This is the front of a vending kiosk's door, 200 a year, indoors; it carries a 9.5 kg screen. Positions are (x from the centreline, z above the floor), in mm. A steel rim behind it follows an outline of 940 × 1,810, corners 130, from z = 90. A window pod of 640 × 1,300, corners 130, stands on its front round (150, 1,250), with M5 studs at (±305, 0 and ±490) and (±150, ±635) from there; the screen passes through. Screen bars take M5 screws at x = −154 and 454, z = 1,015 and 1,695. The hatch is 222 high, 134 wide above and 96 below, round (−309, 864). Its shutter gear needs M4 fixings at x = −309 ± 87.5 (z = 504, 736, 968), ± 34 (443) and ± 115 (735); earth is at (−400, 1,100). Two ornaments take three M3 screws each, on a 30 radius round (±305, 178), the first upright on the left, 22.5° clockwise on the right.

Pod, screen, shutter and ornaments are all placed by this sheet, so I cut all openings and holes in one laser run. It is mild steel, 1.5 mm thick, welded to the rim and powder coated.

The pod's window is 590 × 1,250 mm with corners of 105. That leaves a band of 25 mm under the pod's edge for its studs, and the same width between window and door edge at the top and right. This band is the weakest part of the sheet and relies on the rim behind it.

The hatch hole is 1 mm larger all round than the clear opening, so its cut edge stays back from the customer's hand.

Hole sizes follow their use: 7 mm for the pod's M5 studs, which gives 1 mm of play each way, 6 mm for the bar screws, 4 mm for pressed-in M4 studs and 3.4 mm for M3. The pod is held by ten M5 flange nuts, as plain nuts are too small for the 7 mm holes: they are 8 mm across flats, so on a stud that sits 1 mm off centre a nut would miss one side of the hole by 0.5 mm. A flange nut's seat is at least 9.8 mm across and covers the hole all round, even then by 0.4 mm. The long cut edges are broken by 0.3 mm on both faces.

The part in CadQuery (millimetres):

```python
"""Door skin."""

import math
import cadquery as cq

CLEAR = {3: 3.4, 4: 4.5, 5: 5.5, 6: 6.6, 8: 9}  # clearance holes, by thread
SKIN = 1.5
EDGE = 0.3  # the break on the skins' cut edges
WIDTH = 940
SILL = 90
TOP = 1900
CORNER = 130
HALF, HEIGHT, MID = WIDTH / 2, TOP - SILL, (TOP + SILL) / 2
DOOR_EARTH_AT = (-400, 1100)
POD_W = 640
POD_H = 1300
POD_RIM = 25
STUD_INSET = 15
POD_X = HALF - POD_W / 2
POD_Z = TOP - POD_H / 2
SIDE_STUD_ZS, END_STUD_XS = (-490, 0, 490), (-150, 150)
POD_STUDS = [(s * (POD_W / 2 - STUD_INSET), z) for s in (-1, 1) for z in SIDE_STUD_ZS] + [(x, s * (POD_H / 2 - STUD_INSET)) for s in (-1, 1) for x in END_STUD_XS]
SCREEN_Z = 1355
SCREEN_HOLES = [(x, z) for x in (-150, 150) for z in (-340, 340)]
BAR_SCREW_XS = (-154, 454)
WHEEL_X = 305
WHEEL_Z = 178
WHEEL_TURNS, WHEEL_BOLT_R = {-1: 0, 1: 22.5}, 30
HATCH_X = -309
HATCH_Z = 864
HATCH = (134, 96, 222)
SHUTTER_TRAVEL = 232
GUIDE_Z = (472, 1000)
GUIDE_STUD_X, GUIDE_STUD_ZS = 87.5, [sum(GUIDE_Z) / 2 + k * SHUTTER_TRAVEL for k in (-1, 0, 1)]
SHUTTER_MOTOR_Z = 468
LEDGE_W = 200
LEDGE_TAB = 30
LEDGE_STUD_Z = 735


def polar(r, angle):
    return r * math.cos(math.radians(angle)), r * math.sin(math.radians(angle))


def rounded_sheet(width, height, r, x, z):
    return cq.Workplane("XZ", origin=(x, 0, z)).rect(width, height).extrude(-SKIN).edges("|Y").fillet(r)


def break_edges(skin, size):
    """Breaks the cut edges round the skin's faces and round its slots and windows; round holes and the short edges across a sheet stay square."""
    return skin.faces("<Y or >Y").edges().filter(lambda e: len(e.Vertices()) == 2).chamfer(size)


def span(size, centre=0):
    return centre - size / 2, centre + size / 2


def hatch_opening(grow, r):
    top, bottom, high = HATCH
    return (
        cq.Workplane("XZ", origin=(HATCH_X, 0, HATCH_Z))
        .polyline([(-bottom / 2 - grow, -high / 2 - grow), (bottom / 2 + grow, -high / 2 - grow), (top / 2 + grow, high / 2 + grow), (-top / 2 - grow, high / 2 + grow)])
        .close()
        .extrude(-SKIN)
        .edges("|Y")
        .fillet(r)
    )


def holes(points, r):
    return cq.Workplane("XZ").pushPoints(points).circle(r).extrude(-SKIN)


WHEEL_BOLTS = [(s * WHEEL_X + a, WHEEL_Z + b) for s, turn in WHEEL_TURNS.items() for a, b in (polar(WHEEL_BOLT_R, 90 - turn + 120 * k) for k in range(3))]
SHUTTER_MOUNT_STUDS = [(x, SHUTTER_MOTOR_Z - 25) for x in (-34, 34)]
GUIDE_STUDS = [(HATCH_X + s * GUIDE_STUD_X, z) for s in (-1, 1) for z in GUIDE_STUD_ZS]
MOUNT_STUDS = [(HATCH_X + x, z) for x, z in SHUTTER_MOUNT_STUDS]
LEDGE_STUDS = [(HATCH_X + x, LEDGE_STUD_Z) for x in span(LEDGE_W + LEDGE_TAB)]
SCREEN_BAR_ZS = sorted({SCREEN_Z + z for x, z in SCREEN_HOLES})
BAR_SCREWS = [(x, z) for z in SCREEN_BAR_ZS for x in BAR_SCREW_XS]

piece = (
    rounded_sheet(WIDTH, HEIGHT, CORNER, 0, MID)
    .cut(rounded_sheet(POD_W - 2 * POD_RIM, POD_H - 2 * POD_RIM, CORNER - POD_RIM, POD_X, POD_Z))
    .cut(holes([(POD_X + x, POD_Z + z) for x, z in POD_STUDS], 3.5))  # wide for M5, so the pod takes flange nuts
    .cut(holes([*GUIDE_STUDS, *MOUNT_STUDS, *LEDGE_STUDS, DOOR_EARTH_AT], 2))
    .cut(holes(BAR_SCREWS, 3))
    .cut(holes(WHEEL_BOLTS, CLEAR[3] / 2))
    .cut(hatch_opening(1, 13))
)

result = break_edges(piece, EDGE)
```
